Each track wheel of a slow carrier sits on a 25 mm shaft seat and must be held against a bearing's inner ring, with its 50 mm hub face 2 mm beyond the end of that seat. Past the hub face the shaft sticks out 18 mm with an M16 x 1.5 thread, and the part that goes on it turns with the wheel in mud and water, takes up to 2 kN of side force, and should keep within the track's edge, 31 mm beyond the hub face. The yearly need is 1,680.

Mud would rust an open thread solid, so the nut is closed at its outer end. It is 26 mm high, which keeps it 5 mm inside the track's edge. The thread is 20.5 mm deep and the hole 23 mm, so the 18 mm shaft end can't touch bottom before the hub is clamped. A 3 mm crown closes it.

The foot is a full 50 mm round, to press on the whole hub face. Above it, 18 mm of hexagon, 46 mm across flats, takes a spanner. Its corners would reach 53 mm, so the 50 mm bar trims them. Side force is small for this thread: 2,000 N on 167 mm² is 12 MPa.

At 1,680 a year it is turned from free-cutting bar, tapped and parted off, and the flats are then milled. The outside is painted with the thread and the foot's face masked, as paint under the foot would creep and slacken the clamping. Thread locker keeps it from working loose as it turns.

The part in CadQuery (millimetres):

```python
"""Cap nut. Clamps wheel and bearing to the shaft, and turns with them. It is fitted with thread locker."""

import math

import cadquery as cq

NUT_THREAD = 16
NUT_PITCH = 1.5
CAP_NUT_D, CAP_NUT_AF, CAP_NUT_H, CAP_NUT_TAP, CAP_NUT_DEPTH, CAP_NUT_HEX = 50, 46, 26, 20.5, 23, 18


def turned(corners):
    """A body of revolution about z, from its half section (radius, z)."""
    return cq.Workplane("XZ").polyline(corners).close().revolve(360, (0, 0), (0, 1))


r, thread = CAP_NUT_D / 2, NUT_THREAD / 2
core = thread - NUT_PITCH / 2
nut = turned([(thread + 0.5, 0), (r - 0.5, 0), (r, 0.5), (r, CAP_NUT_H - 3), (r - 3, CAP_NUT_H), (0, CAP_NUT_H), (0, CAP_NUT_DEPTH), (core, CAP_NUT_DEPTH), (core, CAP_NUT_TAP), (thread, CAP_NUT_TAP), (thread, 0.5)])
hex_cut = (
    cq.Workplane("XY")
    .workplane(offset=CAP_NUT_H)
    .circle(r + 5)
    .polygon(6, CAP_NUT_AF / math.cos(math.pi / 6))
    .extrude(-CAP_NUT_HEX)
)
nut = nut.cut(hex_cut)

result = nut
```
